- A second parking place for a pressure washer's spray gun, taken off its wand and stood muzzle down beside the handle.
- Datum: the axis of the handle's right leg, an upright coated tube of 22 mm. A 3.3 mm hole enters it from the left at the part's middle height. From 170 mm above that height the leg bends 14 degrees to the rear, and at 265 mm its axis is 16 mm further back.
- Gun barrel: 38 mm across, with a ridge of 40 mm that lies 84 mm above the shell's lower end. A 38 mm collar below has to pass through first.
- From 170 mm above the ridge the gun is 40 mm wide, and must clear the tube.
- Load: the gun, under 1 kg, and knocks in storage.
- Outdoors and wet.
- 60,000 a year.

An upright ring suits a gun that is dropped in from above. Its bore narrows from 40.4 mm at the bottom to 39.1 mm at the top. Collar and barrel pass, and the 40 mm ridge stays on the rim, though by only 0.45 mm a side. At 62 mm high it guides the barrel well enough to stop it leaning, and still ends above the shell's lower end.

The leg's bend toward the gun sets the ring's place. With its centre 27 mm to the right of the leg's axis and 27 mm behind it, the gun's 20 mm half width would clear a straight leg by 7 mm. But 265 mm above the part's middle the two axes would be only 29 mm apart, and gun and tube need 31 mm: the gun would foul the leg by 2 mm at best, and by 4 mm with its grip to the rear. So the ring's centre lies 38 mm to the right, still 27 mm behind. With its grip to the rear, the gun then clears the leg by 7 mm all the way up. This puts the ring 47 mm from the tube's axis. A 4 mm web, 30 mm high, joins the two. The ring has a 24 mm opening in its side.

On the tube sits a saddle with cheeks that reach 8 mm past the tube's middle. It pushes on from the rear, and one screw through the left cheek fixes it for height and turn.

PP, injection moulded, bears knocks and wet and needs no finish. Walls of about 3 mm and draft along the ring let it leave the mould along the tube's direction. Only the screw's hole, which runs across, needs a side core.

The model, in CadQuery:

```python
"""Gun hook."""

from math import atan2, degrees, hypot, radians, tan
import cadquery as cq

WALL = 3
DRAFT = 0.6
TUBE_D = 22
CLIP = 30


def post(d, z0, z1, taper=0.0):
    """A cylinder of diameter d at z0, which narrows toward z1 by its taper."""
    r = d / 2
    end_r = r - abs(z1 - z0) * tan(radians(taper))
    return (
        cq.Workplane("XZ")
        .polyline([(0, z0), (r, z0), (end_r, z1), (0, z1)])
        .close()
        .revolve(360, (0, 0, 0), (0, 1, 0))
    )


def oblong(width, height, z0, z1, x=0, y=0):
    """A drafted block from z0 up to z1."""
    return (
        cq.Workplane("XY", origin=(0, 0, z0))
        .center(x, y)
        .rect(width, height)
        .extrude(z1 - z0, taper=DRAFT)
    )


def hook_room(centre, d, height, mouth, facing):
    tube = post(TUBE_D + 0.5, -CLIP / 2, CLIP / 2, 0.5).union(
        oblong(TUBE_D + 0.4, 14, -CLIP / 2, CLIP / 2, 0, -8)
    )
    ring = (
        post(d - 5.6, -height / 2, height / 2, DRAFT)
        .union(oblong(d / 2, mouth, -height / 2, height / 2, d / 2))
        .rotate((0, 0, 0), (0, 0, 1), facing)
        .translate((*centre, 0))
    )
    return tube.union(ring)


def hook(centre, d, height, mouth, facing):
    """A clip on the tube, and a tall open ring beside it."""
    length = hypot(*centre)
    angle = degrees(atan2(centre[1], centre[0]))
    web = oblong(length, 4, 0, CLIP / 2, length / 2).rotate((0, 0, 0), (0, 0, 1), angle)
    screw_hole = cq.Workplane("YZ", origin=(-15, 0, 0)).circle(4.5 / 2).extrude(10)
    return (
        post(TUBE_D + 2 * WALL, 0, CLIP / 2, DRAFT)
        .union(post(d, 0, height / 2, DRAFT).translate((*centre, 0)))
        .union(web)
        .mirror("XY", union=True)
        .cut(hook_room(centre, d, height, mouth, facing))
        .cut(screw_hole)
    )


GUN_HOOK = ((38, 27), 46, 62, 24, 100)  # far enough to the right for the gun to clear the leg's bend

result = hook(*GUN_HOOK)
```
